Carry a servo motor's rotor, belt pulley and encoder on one shaft. Heights run rearward from the mounting face. The pulley (bore 35, 60 long, keyway 10 wide) ends at -6; its belt pulls 1,470 N at -36, with 490 N along the shaft and 70 N m at peak. A seal for a 40 mm shaft lies between -3 and 4. The front bearing, 40 x 18, starts at 9 and locates the shaft both ways; the rear one, 35 x 17, starts at 130. The rotor's sheets, bore 48 with a tongue 5.9 wide and 2.5 high, fill 38 to 118 between two 4 mm plates and are pressed on from the rear. The encoder's hub has a 10 mm bore, sits from 157, is held by an M4 screw and must be clocked to the tongue. Speed reaches 2,500 rpm; 2,000 shafts a year.

The bearings and pulley fix most diameters, and the stress they leave is low: in the circlip groove, 37.5 mm across, 1,470 N x 45 mm / 5,180 mm³ gives 13 MPa. Plain C45 does, and it can be hardened locally where the seal runs.

The shaft is turned from bar, and its journals are ground between the centres in its ends. The seal's track is 39.96 mm and the front journal 40.012, so the bearing passes the track freely and grips only on its seat. A 48 mm shoulder behind and the circlip in front locate it.

A 54 mm collar stops the rotor's plates and sheets. Their seat is 48.05 mm, with a slot 6 wide and 3 deep for the tongue. That is a firm press, 0.05 mm over the sheets' bore: every 40 mm of sheets can take about 50 kN to push on. A flat on the 20 mm neck, in line with that slot, clocks the encoder.

The keyseat is 50 mm long and 5 deep. An M8 thread in the front end draws the pulley against the shoulder at -6.

CAD program (FreeCAD, mm):

```python
"""Shaft."""

from math import radians, tan
import FreeCAD as App
import Part
from FreeCAD import Vector

LEAD = 0.5  # lead-in chamfer
PITCH = {2.5: 0.45, 3: 0.5, 4: 0.7, 6: 1.0, 8: 1.25}  # ISO coarse threads
DRILL_POINT = 140
RUN_OUT = 3
FRONT_BEARING_BORE, FRONT_BEARING_WIDTH, FRONT_BEARING_Z = 40, 18, 9  # 6208
REAR_BEARING_BORE, REAR_BEARING_WIDTH, REAR_BEARING_Z = 35, 17, 130  # 6207
KEEPER_Z = FRONT_BEARING_Z + FRONT_BEARING_WIDTH
STACK_Z = 38
STACK_L = 80
CORE_BORE = 48
PLATE_T = 4
SHAFT_END_D, SHAFT_END_Z, SHOULDER_Z = 34.99, -65, -6  # 35 h6
TRACK_D, TRACK_END_Z = 39.96, 4.5
JOURNAL_OVER = 0.012
CIRCLIP_GROOVE_D = 37.5
CIRCLIP_GROOVE_W = 1.85
COLLAR_D, COLLAR_T = 54, 4
CORE_SEAT_D = CORE_BORE + 0.05
CORE_SEAT_END_Z = STACK_Z + STACK_L + PLATE_T + 2
FRONT_SHOULDER_D, REAR_SHOULDER_D, NECK_D = 48, 42, 20
STUB_D, STUB_Z, STUB_L, STUB_THREAD = 9.98, 157, 12, 9
NECK_FLAT_X, NECK_FLAT_L = 5.5, 2.5  # in line with the tongues' slot: it fixes the encoder's hub to the magnets
KEY_W = 10
KEY_H = 8
KEY_L = 50
KEY_Z = -37
KEYSEAT_DEPTH = 5
TONGUE_SLOT_W, TONGUE_SLOT_DEPTH = 6, 3
END_THREAD, END_CENTRE_D, STUB_CENTRE_D = 25, 9, 4.8  # M8; 60 degree centres for grinding
PULLEY_BORE = 35


def section(points):
    """Half section for a revolve about z, from (diameter, z)."""
    corners = [Vector(d / 2, 0, z) for d, z in points]
    return Part.Face(Part.makePolygon(corners + corners[:1]))


def turned(points):
    """The half section through points, revolved about z."""
    return section(points).revolve(Vector(0, 0, 0), Vector(0, 0, 1), 360)


def ring_section(outside, bore, height, z=0):
    return [(bore, z), (outside, z), (outside, z + height), (bore, z + height)]


def drill_depth(d, thread, run_out=RUN_OUT):
    """Full-diameter depth of the hole under a blind thread."""
    return thread + run_out * PITCH[d]


def point_length(d):
    return d / 2 / tan(radians(DRILL_POINT / 2))


def centre_depth(d):
    return d / 2 / tan(radians(30))


def tap_drill(d):
    return {2.5: 2.05, 3: 2.5, 4: 3.3, 6: 5.0, 8: 6.8}[d]


def tapped(d, thread, run_out=RUN_OUT):
    """A blind tapped hole, from z = 0 downward."""
    drill, depth = tap_drill(d), drill_depth(d, thread, run_out)
    return turned([(0, 0), (d, 0), (d, -thread), (drill, -thread), (drill, -depth), (0, -depth - point_length(drill))])


def centre(d):
    """A 60 degree centre, from z = 0 downward."""
    depth = centre_depth(d)
    return Part.makeCone(0, d / 2, depth, Vector(0, 0, -depth))


def slot(x, bottom, top, width, height):
    """A round-ended slot along z, from its floor at x outward."""
    r = width / 2
    low, high = bottom + r, top - r
    edges = [
        Part.LineSegment(Vector(x, -r, low), Vector(x, -r, high)),
        Part.Arc(Vector(x, -r, high), Vector(x, 0, top), Vector(x, r, high)),
        Part.LineSegment(Vector(x, r, high), Vector(x, r, low)),
        Part.Arc(Vector(x, r, low), Vector(x, 0, bottom), Vector(x, -r, low)),
    ]
    return Part.Face(Part.Wire([e.toShape() for e in edges])).extrude(Vector(height, 0, 0))


CIRCLIP_Z = FRONT_BEARING_Z - CIRCLIP_GROOVE_W
COLLAR_Z = STACK_Z - PLATE_T - COLLAR_T
FRONT_JOURNAL_D, REAR_JOURNAL_D = FRONT_BEARING_BORE + JOURNAL_OVER, REAR_BEARING_BORE + JOURNAL_OVER
REAR_JOURNAL_END_Z = REAR_BEARING_Z + REAR_BEARING_WIDTH + LEAD
STUB_END_Z = STUB_Z + STUB_L
SHAFT_FRONT = [(SHAFT_END_D - 2, SHAFT_END_Z), (SHAFT_END_D, SHAFT_END_Z + 1), (SHAFT_END_D, SHOULDER_Z), (TRACK_D - 1, SHOULDER_Z), (TRACK_D, SHOULDER_Z + 1.5),
               (TRACK_D, TRACK_END_Z), (FRONT_JOURNAL_D, TRACK_END_Z + LEAD), (FRONT_JOURNAL_D, KEEPER_Z), (FRONT_SHOULDER_D, KEEPER_Z),
               (FRONT_SHOULDER_D, COLLAR_Z), (COLLAR_D - 2 * LEAD, COLLAR_Z), (COLLAR_D, COLLAR_Z + LEAD)]
SHAFT_REAR = [(STUB_D - 2 * LEAD, STUB_END_Z), (STUB_D, STUB_END_Z - LEAD), (STUB_D, STUB_Z), (NECK_D - 2 * LEAD, STUB_Z), (NECK_D, STUB_Z - LEAD),
              (NECK_D, REAR_JOURNAL_END_Z), (REAR_JOURNAL_D - 2 * LEAD, REAR_JOURNAL_END_Z), (REAR_JOURNAL_D, REAR_JOURNAL_END_Z - 1),
              (REAR_JOURNAL_D, REAR_BEARING_Z), (REAR_SHOULDER_D, REAR_BEARING_Z), (REAR_SHOULDER_D, CORE_SEAT_END_Z), (CORE_SEAT_D - 2 * LEAD, CORE_SEAT_END_Z),
              (CORE_SEAT_D, CORE_SEAT_END_Z - 1.5), (CORE_SEAT_D, COLLAR_Z + COLLAR_T), (COLLAR_D, COLLAR_Z + COLLAR_T)]
TONGUE_SLOT_Z = STACK_Z - TONGUE_SLOT_W / 2

shaft = turned([(0, SHAFT_END_Z), *SHAFT_FRONT, *SHAFT_REAR[::-1], (0, STUB_END_Z)])
shaft = shaft.cut(turned(ring_section(COLLAR_D, CIRCLIP_GROOVE_D, CIRCLIP_GROOVE_W, z=CIRCLIP_Z)))
shaft = shaft.cut(slot(PULLEY_BORE / 2 - KEYSEAT_DEPTH, KEY_Z - KEY_L / 2, KEY_Z + KEY_L / 2, KEY_W, KEY_H))
shaft = shaft.cut(slot(CORE_BORE / 2 - TONGUE_SLOT_DEPTH, TONGUE_SLOT_Z, CORE_SEAT_END_Z + TONGUE_SLOT_W / 2,
                       TONGUE_SLOT_W, 2 * TONGUE_SLOT_DEPTH))
shaft = shaft.cut(Part.makeBox(NECK_D, NECK_D, NECK_FLAT_L, Vector(NECK_FLAT_X, -NECK_D / 2, STUB_Z - NECK_FLAT_L)))

front_end = App.Placement(Vector(0, 0, SHAFT_END_Z), App.Rotation(Vector(1, 0, 0), 180)).toMatrix()
shaft = shaft.cut(tapped(8, END_THREAD).transformed(front_end))
shaft = shaft.cut(centre(END_CENTRE_D).transformed(front_end))

rear_end = Vector(0, 0, STUB_END_Z)
shaft = shaft.cut(tapped(4, STUB_THREAD).translated(rear_end))
shaft = shaft.cut(centre(STUB_CENTRE_D).translated(rear_end))

result = shaft
Part.show(result)
```
